This is the lower half of a 23 g indoor quadcopter. It carries everything and takes 130 N in a flat landing. No 12 mm rod may reach the blades. Datum: ground z 0, craft centre, nose toward -x; mm.

- Motors: four, 6 diameter x 14, upright at (±17.6, ±17.6), tops z 16.2; plugs 3.5 x 3.2 x 1.3 leave below.
- Propellers: 24 diameter, above z 17.1.
- Upper half: 65 square, R7, meets at z 18.5. Posts 2.4 thick, cored 0.9: (±28.9, ±28.9) and (30.3, ±5.5) reach 1.0 lower, (0, ±30.3) 1.6 lower. Pins 1.0 thick at (-30.7, ±6).
- Flight board: 51.4 x 11.2, top z 10.7; holes (±15.4, 0), edge notches 1.5 wide at x -7.2 and 6.2.
- Video board: 14 square, underside z 14.4.
- Belly tray: rim z 12, 19.6 x 29.6, with a lengthwise keel 53.4 x 13.2; holes (0, ±17.6).
- Cell, in the tray: 17 x 27, long side across the craft, pouch from y -13.5 to 9; top z 9.2, under 0.7 of foam.
- Lens panel: 7.7 wide, flange 9.2.
- Screws: twelve, tapping, 1.2 x 4, heads 2.3 x 1.0.

Yearly: 60,000.

Landings and 60,000 pieces a year point to injection-moulded polypropylene, which gives before it cracks. I keep every opening in line with the mould's travel: the wall windows are notches, 7.5 mm wide, open at the seam.

Each motor sits in an 8.1 mm tube that runs down to the ground and serves as a foot. Its bore is 6.1 mm at the ledge, with four ribs at 5.8 mm that crush on the can. The ledge at z 2.2 puts the motor's top at 16.2, and its 4.4 mm hole lets the plug through. Four struts, 3.4 mm deep at the pod, tie each tube to corner, walls and deck. Together with four thin diagonal bars they keep the gaps below under 10 mm.

The posts enter 3.8 mm bosses, with screw heads sunk from below. Four pins locate the flight board and two screws hold it; the tray hangs on two screws. Eight seats at z 14.4 carry the video board, and eight round guides centre it.

The part in FreeCAD (millimetres):

```python
"""Lower cage."""

import math
import FreeCAD as App
import Part
from FreeCAD import Vector

WALL = 0.7
LOW_WALL = 0.75  # lower cage and tray, which take the landings
RIB_ROOT = 0.85
DRAFT = 1.0
RIB_DRAFT = 0.75
BORE_DRAFT = 0.6
LEAD_IN = 0.3
SIDE = 65.0
CORNER_R = 7.0
BOTTOM_Z = 12.0
SEAM_Z = 18.5
RIM_W = 1.5
LOW_RIM_W = 1.2
RIM_R = 0.5
WINDOW_W = 7.5
WINDOW_H = 10.2
WINDOW_R = 1.5
WINDOW_DRAFT = 1.5
WINDOWS_AT = (-23.8, -10.0, 10.0, 23.8)
WALL_RIB_AT = 16.9
WALL_RIB_W = 2.6
WALL_RIB_T = 0.3
LATTICE_PITCH = 8.6
BAR_W = 0.7
BAR_H = 1.0
BAR_R = 0.3
ROTOR_AT = 17.6
ARM_W = 5.6
PLATE_LIP = 0.15
PLATE_R = 0.3
VENT_W = 6.0
DECK_Z = BOTTOM_Z + LOW_WALL
DECK_HOLE = 11.2  # the radio and the video socket stand in it
DECK_VENT_AT, DECK_VENT = 10.8, (4.4, 4.0)  # inside each arm: they let the board's heat out
WEB_ROOT = 26.8  # where the rear arm's walls branch off to the rear posts
POCKET_W = 9.9
POCKET_BACK = -26.4
POCKET_FRONT = -29.0
CORNER_POST = 28.9
SIDE_POST = 30.3
REAR_POST_Y = 5.5
FRONT_POST = (-30.7, 6.0)
POST_D = 2.4
BOSS_D = 3.8
DOWEL_BOSS_D = 2.3
DOWEL_PIN_D = 1.0
SPIGOT, GUIDE_SPIGOT = 1.0, 1.6  # the two side posts enter first, as pilot and dowel
FIT = 0.2
CRUSH = 0.1  # how far a pointed rib stands into what it grips
SCREW_L = 4.0
PILOT_D, CLEAR_D, COUNTERBORE_D = 0.9, 1.4, 2.5
HEAD_SEAT_Z = SEAM_Z - GUIDE_SPIGOT - 0.8
GUIDE_POSTS = [(0, -SIDE_POST), (0, SIDE_POST)]
PLAIN_POSTS = [*[(i * CORNER_POST, j * CORNER_POST) for i in (-1, 1) for j in (-1, 1)], (SIDE_POST, -REAR_POST_Y), (SIDE_POST, REAR_POST_Y)]
SCREW_POSTS = GUIDE_POSTS + PLAIN_POSTS
DOWEL_POSTS = [(FRONT_POST[0], j * FRONT_POST[1]) for j in (-1, 1)]
POD_D = 8.1
POD_TOP = 11.4
POD_BORE = 6.1  # at the ledge
POD_LEAD_IN = 0.35
LEDGE_Z = 2.2  # the leads turn under the motor, clear of the ground
LEDGE_HOLE, LEDGE_FLARE = 4.4, 8.0  # the motor's plug drops through
FOOT_R = 1.1
SLOT_W = 1.6
SLOT_TOP = 4.3
STRUT_W = 1.1
STRUT_TOP = (12.4, 13.6)  # at the pod, at the far end
STRUT_FOOT = 9.0
STRUT_RUNS = (13.0, 15.5, 9.7)  # from the pod's axis to where the underside meets the floor: to a corner, a wall, the deck
EJECTOR_D = 1.3
EJECTOR_AT = (12.7, 30.9)
EJECTOR_TOP = 13.5
POD_PIN_AT = 4.8
POD_PIN_TOP = 14.8
MOTOR_D = 6.0
PIP_D = 1.0
PIP_H = 0.4
DECK_PIP = (8.3, 13.3)
ROTORS = {"front left": (-1, -1, -1, 67), "front right": (-1, 1, 1, -29), "rear right": (1, 1, -1, 26), "rear left": (1, -1, 1, 22)}
PANEL_W, PANEL_X = 7.7, -32.4
PANEL_T, PANEL_GAP = 0.85, 0.2
FLANGE_W, FLANGE_T = 9.2, 0.8
VIDEO_W = 14.0
VIDEO_Z = 14.4
SEAT_AT, SEAT_L, GUIDE_D, GUIDE_H = 3.1, 1.2, 1.1, 2.2
BOARD_L, BOARD_W, BOARD_T, BOARD_R = 51.4, 11.2, 0.8, 0.5
BOARD_TOP = BOTTOM_Z - 1.3
BOARD_Z = BOARD_TOP - BOARD_T
BOARD_SCREWS = [(-15.4, 0), (15.4, 0)]
BOARD_PINS = [(x, j * BOARD_W / 2) for x in (-7.2, 6.2) for j in (-1, 1)]  # uneven, so that the board fits one way only
BOARD_PROPS = [(-20.5, -0.4), (22.4, -0.4)]  # behind the cell's socket and the charging socket
BOARD_BOSS_D = 2.6
BOARD_POST_D = 2.0
BOARD_PIN_D = 1.3
ARM_BOSS_D, BOARD_BOSS_TOP = 4.2, BOARD_Z + SCREW_L + FIT
RAILS_Y, RAIL_L = (-11.5, 7.9), 11.0  # beside the board and level with it, they bear the cell's ends
TRAY_L, TRAY_W, TRAY_R = 29.6, 19.6, 1.75
KEEL_L, KEEL_W, KEEL_R, KEEL_FLARE = BOARD_L + 2.0, BOARD_W + 2.0, BOARD_R + 1.0, 14.4
EAR_T = 1.2
EAR_BOSS_TOP = BOTTOM_Z - EAR_T + SCREW_L + FIT
EARS = [(0, j * ROTOR_AT) for j in (-1, 1)]
TRAY_PEGS = [(i * (TRAY_W / 2 - TRAY_R), j * (TRAY_L / 2 - TRAY_R)) for i in (-1, 1) for j in (-1, 1)]
UP = Vector(0, 0, 1)


def lean(height, angle=DRAFT):
    """How far a drafted face moves over that height."""
    return abs(height) * math.tan(math.radians(angle))


def bend(x, y, radius, start, sweep):
    """Start, middle and end of an arc about (x, y)."""
    angles = [math.radians(start + part * sweep) for part in (0, 0.5, 1)]
    return [Vector(x + radius * math.cos(a), y + radius * math.sin(a), 0) for a in angles]


def outline(*pieces):
    """A closed wire through points and arcs, joined by straight lines."""
    pieces = [piece if isinstance(piece, list) else [piece] for piece in pieces]
    edges = []
    for piece, following in zip(pieces, pieces[1:] + pieces[:1]):
        if len(piece) == 3:
            edges.append(Part.Arc(*piece).toShape())
        if (following[0] - piece[-1]).Length > 1e-6:
            edges.append(Part.LineSegment(piece[-1], following[0]).toShape())
    return Part.Wire(edges)


def rounded_rectangle(length, width, radius):
    x, y = length / 2 - radius, width / 2 - radius
    return outline(bend(x, y, radius, 0, 90), bend(-x, y, radius, 90, 90), bend(-x, -y, radius, 180, 90), bend(x, -y, radius, 270, 90))


def prism(plan, low_z, high_z):
    return Part.Face(plan).extrude(Vector(0, 0, high_z - low_z)).translated(Vector(0, 0, low_z))


def polar(shape, count, start=0.0, radius=0.0):
    """Copies of the shape, moved out by radius and turned about the z axis."""
    moved = shape.translated(Vector(radius, 0, 0))
    return [moved.rotated(Vector(0, 0, 0), UP, start + i * 360 / count) for i in range(count)]


def drafted(plan, root_z, tip_z, angle=DRAFT):
    """The plan raised or hung from root_z, narrowing toward tip_z; plan(inset) gives its wire."""
    root = plan(0.0).translated(Vector(0, 0, root_z))
    tip = plan(lean(tip_z - root_z, angle)).translated(Vector(0, 0, tip_z))
    return Part.makeLoft([root, tip], True, True)


def drafted_block(length, width, root_z, tip_z, angle=DRAFT):
    """A drafted rectangle, centred on the z axis."""
    def plan(inset):
        x, y = length / 2 - inset, width / 2 - inset
        return outline(Vector(x, -y, 0), Vector(x, y, 0), Vector(-x, y, 0), Vector(-x, -y, 0))
    return drafted(plan, root_z, tip_z, angle)


def pegs(places, d, root_z, tip_z, angle=DRAFT, lead_in=0.0):
    """Drafted round pegs, d across at the tip."""
    ends = (d / 2 + lean(tip_z - root_z, angle), d / 2)
    if tip_z < root_z:
        ends = ends[::-1]
    peg = Part.makeCone(ends[0], ends[1], abs(tip_z - root_z), Vector(0, 0, min(root_z, tip_z)))
    if lead_in:
        peg = peg.makeChamfer(lead_in, [e for e in peg.Edges if abs(e.CenterOfMass.z - tip_z) < 0.01])
    return Part.makeCompound([peg.translated(Vector(x, y, 0)) for x, y in places])


def crush_ribs(width, start_angle, low_z, high_z):
    """Four pointed ribs round a part of that width."""
    half = lean(WALL / 2, 30)
    rib = prism(outline(Vector(0, 0, 0), Vector(WALL / 2, -half, 0), Vector(WALL / 2, half, 0)), low_z, high_z)
    return polar(rib, 4, start_angle, width / 2 - CRUSH)


def cage_outline(inset=0.0):
    return rounded_rectangle(SIDE - 2 * inset, SIDE - 2 * inset, CORNER_R - inset)


def cross_outline(inset=0.0, reach=SIDE / 2 - WALL + 0.2):
    """Plan of the body: four arcs about the rotors, round tips across, straight arms lengthwise."""
    arm = ARM_W / 2 - inset
    radius = ROTOR_AT - arm
    back, side = POCKET_BACK - inset + PLATE_LIP, POCKET_W / 2 + PLATE_LIP - inset
    return outline(
        Vector(reach, -arm, 0),
        Vector(reach, arm, 0),
        bend(ROTOR_AT, ROTOR_AT, radius, 270, -90),
        bend(0, ROTOR_AT, arm, 0, 180),
        bend(-ROTOR_AT, ROTOR_AT, radius, 0, -90),
        Vector(back, arm, 0),
        Vector(back, side, 0),
        Vector(-reach, side, 0),
        Vector(-reach, -side, 0),
        Vector(back, -side, 0),
        Vector(back, -arm, 0),
        bend(-ROTOR_AT, -ROTOR_AT, radius, 90, -90),
        bend(0, -ROTOR_AT, arm, 180, 180),
        bend(ROTOR_AT, -ROTOR_AT, radius, 180, -90),
    )


def body_wall(inset=0.0, reach=SIDE / 2 - WALL + 0.2):
    """One of the two walls of the body, from the camera pocket to the rear of the cage."""
    face, side = ARM_W / 2 - PLATE_LIP, POCKET_W / 2
    outer, inner = face - inset, face - RIB_ROOT + inset
    return outline(
        Vector(reach - inset, inner, 0),
        Vector(reach - inset, outer, 0),
        bend(ROTOR_AT, ROTOR_AT, ROTOR_AT - outer, 270, -90),
        bend(0, ROTOR_AT, outer, 0, 180),
        bend(-ROTOR_AT, ROTOR_AT, ROTOR_AT - outer, 0, -90),
        bend(POCKET_BACK + PLATE_R, face + PLATE_R, PLATE_R + inset, 270, -90),
        bend(POCKET_BACK - PLATE_R, side - PLATE_R, PLATE_R - inset, 0, 90),
        Vector(POCKET_FRONT + inset, side - inset, 0),
        Vector(POCKET_FRONT + inset, side - RIB_ROOT + inset, 0),
        bend(POCKET_BACK - RIB_ROOT - PLATE_R, side - RIB_ROOT - PLATE_R, PLATE_R + inset, 90, -90),
        bend(POCKET_BACK - RIB_ROOT + PLATE_R, face - RIB_ROOT + PLATE_R, PLATE_R - inset, 180, 90),
        bend(-ROTOR_AT, ROTOR_AT, ROTOR_AT - inner, 270, 90),
        bend(0, ROTOR_AT, inner, 180, -180),
        bend(ROTOR_AT, ROTOR_AT, ROTOR_AT - inner, 180, 90),
    )


def notch(width, height, radius):
    """An opening that starts at the seam: drafted sides and two round corners."""
    y = height - radius
    x = width / 2 - lean(y, WINDOW_DRAFT) - radius / math.cos(math.radians(WINDOW_DRAFT))
    return outline(
        Vector(-width / 2, 0, 0),
        Vector(width / 2, 0, 0),
        bend(x, y, radius, WINDOW_DRAFT, 90 - WINDOW_DRAFT),
        bend(-x, y, radius, 90, 90 - WINDOW_DRAFT),
    )


def rear_webs():
    """Two short walls from the rear arm to the rear posts."""
    webs = []
    for j in (-1, 1):
        root, post = Vector(WEB_ROOT, j * (ARM_W / 2 - PLATE_LIP - RIB_ROOT / 2), 0), Vector(SIDE_POST, j * REAR_POST_Y, 0)
        length = (post - root).Length
        web = drafted_block(length, RIB_ROOT, BOTTOM_Z, SEAM_Z, RIB_DRAFT).translated(Vector(length / 2, 0, 0))
        turn = math.degrees(math.atan2(post.y - root.y, post.x - root.x))
        webs.append(web.rotated(Vector(0, 0, 0), UP, turn).translated(root))
    return webs


def lower_shell():
    """The outside of the lower wall, widest at the seam."""
    shell = drafted(cage_outline, SEAM_Z, BOTTOM_Z)
    return shell.makeFillet(RIM_R, [e for e in shell.Edges if e.CenterOfMass.z < BOTTOM_Z + 0.01])


def cage_ring(shell, wall, end_z, rim_z, rim_w):
    """Wall and rim of the cage, with the window notches and the ribs between them."""
    hollow = drafted(lambda inset: cage_outline(wall + inset), SEAM_Z, rim_z)
    opening = prism(cage_outline(rim_w), end_z, rim_z)
    window = prism(notch(WINDOW_W, WINDOW_H / 2, WINDOW_R), 0, RIM_W).rotated(Vector(0, 0, 0), Vector(1, 0, 0), -90)
    windows = Part.makeCompound([window.translated(Vector(at, -SIDE / 2, SEAM_Z)) for at in WINDOWS_AT])
    rib = drafted_block(2 * WALL_RIB_T, WALL_RIB_W, rim_z, SEAM_Z)
    ribs = Part.makeCompound([rib.translated(Vector(0, y, 0)) for y in (WALL_RIB_AT, -WALL_RIB_AT)])
    ring = shell.cut(hollow).cut(opening).cut(polar(windows, 4))
    return ring.fuse(polar(ribs, 4, 0, SIDE / 2 - wall - lean(rim_z - SEAM_Z))).removeSplitter()


def panel_gap(end_z):
    """The room for the lens panel in the front wall of the cage."""
    gap = drafted_block(2 * RIM_W, PANEL_W + 2 * (PANEL_GAP + lean(end_z - SEAM_Z) / 2), SEAM_Z, end_z)
    return gap.translated(Vector(PANEL_X + PANEL_T + FIT / 2 - RIM_W, 0, 0))


def bar_grid(offsets, z):
    """Round-topped bars along both diagonals, at those distances from the centre."""
    section = outline(
        Vector(-BAR_W / 2, 0, 0),
        Vector(BAR_W / 2, 0, 0),
        bend(BAR_W / 2 - BAR_R, BAR_H - BAR_R, BAR_R, 0, 90),
        bend(-BAR_W / 2 + BAR_R, BAR_H - BAR_R, BAR_R, 90, 90),
    )
    bar = prism(section, -SIDE, SIDE).rotated(Vector(0, 0, 0), Vector(1, 0, 0), 90)
    bars = [bar.translated(Vector(offset, 0, z)).rotated(Vector(0, 0, 0), UP, turn) for turn in (45, -45) for offset in offsets]
    room = prism(cage_outline(WALL + 0.3), z - 2 * BAR_H, z + 2 * BAR_H)
    room = room.cut(prism(cross_outline(PLATE_LIP + RIB_ROOT / 2, SIDE), z - 3 * BAR_H, z + 3 * BAR_H))
    return bars[0].fuse(bars[1:]).common(room)


def strut(length, run, top):
    """A strut from a pod's axis along +x: deep at the pod, it rises to the floor of the cage and to top."""
    root = POD_D / 2 - 0.3
    profile = [(root, STRUT_FOOT), (0.6 * run, STRUT_FOOT + 0.4), (run, BOTTOM_Z), (length, BOTTOM_Z), (length, top), (root, STRUT_TOP[0])]
    side = [(STRUT_W / 2 - lean(z - BOTTOM_Z), z) for z in (STRUT_FOOT, BOTTOM_Z, STRUT_TOP[1])]
    section = side + [(-y, z) for y, z in side[::-1]]
    long_way = Part.Face(Part.makePolygon([Vector(x, -STRUT_W, z) for x, z in profile + profile[:1]]))
    cross_way = Part.Face(Part.makePolygon([Vector(0, y, z) for y, z in section + section[:1]]))
    return long_way.extrude(Vector(0, 2 * STRUT_W, 0)).common(cross_way.extrude(Vector(length, 0, 0)))


def pod_bore():
    """The room for a motor: a drafted bore with crush ribs on the diagonals and a lead-in."""
    bore = pegs([(0, 0)], POD_BORE, POD_TOP, LEDGE_Z, BORE_DRAFT)
    bore = bore.cut(crush_ribs(MOTOR_D, 45, LEDGE_Z, LEDGE_Z + POD_TOP))
    return bore.fuse(Part.makeCone(MOTOR_D / 2 - 2 * CRUSH, MOTOR_D / 2 + POD_LEAD_IN, 2 * POD_LEAD_IN, Vector(0, 0, POD_TOP - 2 * POD_LEAD_IN)))


def pod():
    """A motor pod: a tube that grips the can and ends in four feet, whose ledges carry the motor."""
    tube = Part.makeCone(POD_D / 2 - lean(POD_TOP), POD_D / 2, POD_TOP)
    tube = tube.makeFillet(FOOT_R, [e for e in tube.Edges if e.CenterOfMass.z < 0.01])
    tube = tube.cut(pod_bore())
    tube = tube.cut(pegs([(0, 0)], LEDGE_HOLE, 0, LEDGE_Z, LEDGE_FLARE))
    slot = drafted_block(2 * POD_D, SLOT_W, 0, SLOT_TOP)
    return tube.cut(slot).cut(slot.rotated(Vector(0, 0, 0), UP, 90))


def tray_outline():
    return rounded_rectangle(TRAY_W, TRAY_L, TRAY_R)


def keel_outline():
    """It flares at 45 degrees into the cell's box, which gives the cell's leads their way round the pouch."""
    side, knee, root = KEEL_W / 2, KEEL_FLARE, TRAY_W / 2 - 2 * WALL
    flare = side + knee - root
    x, y = KEEL_L / 2 - KEEL_R, side - KEEL_R
    return outline(
        bend(x, y, KEEL_R, 0, 90),
        Vector(knee, side, 0),
        Vector(root, flare, 0),
        Vector(-root, flare, 0),
        Vector(-knee, side, 0),
        bend(-x, y, KEEL_R, 90, 90),
        bend(-x, -y, KEEL_R, 180, 90),
        Vector(-knee, -side, 0),
        Vector(-root, -flare, 0),
        Vector(root, -flare, 0),
        Vector(knee, -side, 0),
        bend(x, -y, KEEL_R, 270, 90),
    )


def rail_outline(inset=0.0):
    x, radius = (RAIL_L - RIB_ROOT) / 2, RIB_ROOT / 2 - inset
    return outline(bend(x, 0, radius, -90, 180), bend(-x, 0, radius, 90, 180))


diagonal = ROTOR_AT * math.sqrt(2)
cage = cage_ring(lower_shell(), LOW_WALL, BOTTOM_Z, BOTTOM_Z + BAR_H, LOW_RIM_W)
cage = cage.fuse(bar_grid([-2 * LATTICE_PITCH, 2 * LATTICE_PITCH], BOTTOM_Z))

# Body walls, with a vent on each diagonal
wall = drafted(body_wall, DECK_Z, SEAM_Z, RIB_DRAFT)
vents = polar(drafted_block(diagonal / 2, VENT_W, SEAM_Z, DECK_Z), 4, 45, diagonal / 2)
for side_wall in (wall, wall.mirror(Vector(0, 0, 0), Vector(0, 1, 0))):
    cage = cage.fuse(side_wall.cut(vents))
cage = cage.fuse(rear_webs())

# Deck: the floor of the body and the roof of the tray
deck = prism(cross_outline(), BOTTOM_Z, DECK_Z)
deck = deck.fuse([prism(plan, BOTTOM_Z, DECK_Z) for plan in (tray_outline(), keel_outline())])
deck = deck.cut(prism(rounded_rectangle(DECK_HOLE, DECK_HOLE, 1), BOTTOM_Z, DECK_Z))
deck = deck.cut(polar(prism(rounded_rectangle(*DECK_VENT, 1), BOTTOM_Z, DECK_Z), 4, 0, DECK_VENT_AT))
cage = cage.fuse(deck.removeSplitter())
cage = cage.fuse(pegs([(sx * DECK_PIP[0], sy * DECK_PIP[1]) for sx, sy, hand, _ in ROTORS.values() if hand < 0], PIP_D, DECK_Z, DECK_Z + PIP_H))

# Pods, each on four struts: to the corner, to the two nearest walls and to the deck
to_corner = (CORNER_POST - ROTOR_AT) * math.sqrt(2) - COUNTERBORE_D / 2
to_wall = (SIDE / 2 - WALL - ROTOR_AT) * math.sqrt(2) - STRUT_W / 4
to_deck = diagonal - TRAY_W / 2 * math.sqrt(2) + STRUT_W
spider = strut(to_corner, STRUT_RUNS[0], STRUT_TOP[1])
spider = spider.fuse([
    *polar(strut(to_wall, STRUT_RUNS[1], STRUT_TOP[1]), 2, 90),
    strut(to_deck, STRUT_RUNS[2], DECK_Z).rotated(Vector(0, 0, 0), UP, 180),
    pegs([(0, POD_PIN_AT), (0, -POD_PIN_AT)], EJECTOR_D, BOTTOM_Z, POD_PIN_TOP),
])
cage = cage.fuse(polar(spider, 4, 45, diagonal))
motor_pod = pod()
cage = cage.fuse([motor_pod.translated(Vector(i * ROTOR_AT, j * ROTOR_AT, 0)) for i in (-1, 1) for j in (-1, 1)])

# Ejector pads on the rim
pads = Part.makeCompound([Part.makeCylinder(EJECTOR_D / 2, EJECTOR_TOP - BOTTOM_Z, Vector(0, y, BOTTOM_Z)) for y in (EJECTOR_AT[0], -EJECTOR_AT[0])])
cage = cage.fuse(polar(pads, 4, 0, EJECTOR_AT[1]))

# Bosses: a socket for the post above, the screw's head sunk from below
cage = cage.fuse(pegs(SCREW_POSTS, BOSS_D, BOTTOM_Z, SEAM_Z))
cage = cage.fuse(pegs(DOWEL_POSTS, DOWEL_BOSS_D, BOTTOM_Z, SEAM_Z))
for places, d, depth in ((PLAIN_POSTS, POST_D + FIT, SPIGOT), (GUIDE_POSTS, POST_D + FIT, GUIDE_SPIGOT), (DOWEL_POSTS, DOWEL_PIN_D + FIT, SPIGOT + LEAD_IN)):
    cage = cage.cut(pegs(places, d, SEAM_Z, SEAM_Z - depth))
    cage = cage.cut(pegs(places, d, SEAM_Z, SEAM_Z - LEAD_IN, 30))
cage = cage.cut(pegs(SCREW_POSTS, COUNTERBORE_D, BOTTOM_Z, HEAD_SEAT_Z, BORE_DRAFT))
cage = cage.cut(pegs(SCREW_POSTS, CLEAR_D, SEAM_Z, HEAD_SEAT_Z))

# Bosses for the tray's screws, and four pegs that lead its corners
cage = cage.fuse(pegs(EARS, ARM_BOSS_D, DECK_Z, EAR_BOSS_TOP))
cage = cage.cut(pegs(EARS, PILOT_D, BOTTOM_Z, EAR_BOSS_TOP, BORE_DRAFT))
cage = cage.fuse(pegs(TRAY_PEGS, 2 * (TRAY_R - LOW_WALL) - 1.5 * FIT, BOTTOM_Z, BOARD_Z, lead_in=LEAD_IN))

# Seats for the video board, and guides that centre it before its pins meet the socket
seats = Part.makeCompound([Part.makeBox(SEAT_L + FIT + RIB_ROOT / 2, WALL, VIDEO_Z - DECK_Z, Vector(0, y - WALL / 2, DECK_Z)) for y in (SEAT_AT, -SEAT_AT)])
cage = cage.fuse(polar(seats, 4, 0, VIDEO_W / 2 - SEAT_L))
guides = pegs([(0, SEAT_AT), (0, -SEAT_AT)], GUIDE_D, DECK_Z, VIDEO_Z + GUIDE_H, lead_in=LEAD_IN)
cage = cage.fuse(polar(guides, 4, 0, VIDEO_W / 2 + FIT + GUIDE_D / 2))

# The flight board is located by four pins and screwed against their posts
cage = cage.fuse(pegs(BOARD_PINS + BOARD_PROPS, BOARD_POST_D, BOTTOM_Z, BOARD_TOP))
cage = cage.fuse(pegs(BOARD_PINS, BOARD_PIN_D, BOARD_TOP, BOARD_Z, lead_in=LEAD_IN))
cage = cage.fuse(pegs(BOARD_SCREWS, BOARD_BOSS_D, BOTTOM_Z, BOARD_TOP))
cage = cage.fuse(pegs(BOARD_SCREWS, ARM_BOSS_D, DECK_Z, BOARD_BOSS_TOP))
cage = cage.cut(pegs(BOARD_SCREWS, PILOT_D, BOARD_TOP, BOARD_BOSS_TOP, BORE_DRAFT))

# Rails over the cell's ends
rail = drafted(rail_outline, BOTTOM_Z, BOARD_Z)
cage = cage.fuse([rail.translated(Vector(0, y, 0)) for y in RAILS_Y])
cage = cage.cut(panel_gap(BOTTOM_Z))
flange_w = FLANGE_W + 2 * FIT
cage = cage.cut(Part.makeBox(FLANGE_T + FIT, flange_w, STRUT_TOP[1] - BOTTOM_Z, Vector(PANEL_X + PANEL_T, -flange_w / 2, BOTTOM_Z + BAR_H)))

result = cage.removeSplitter()
Part.show(result)
```
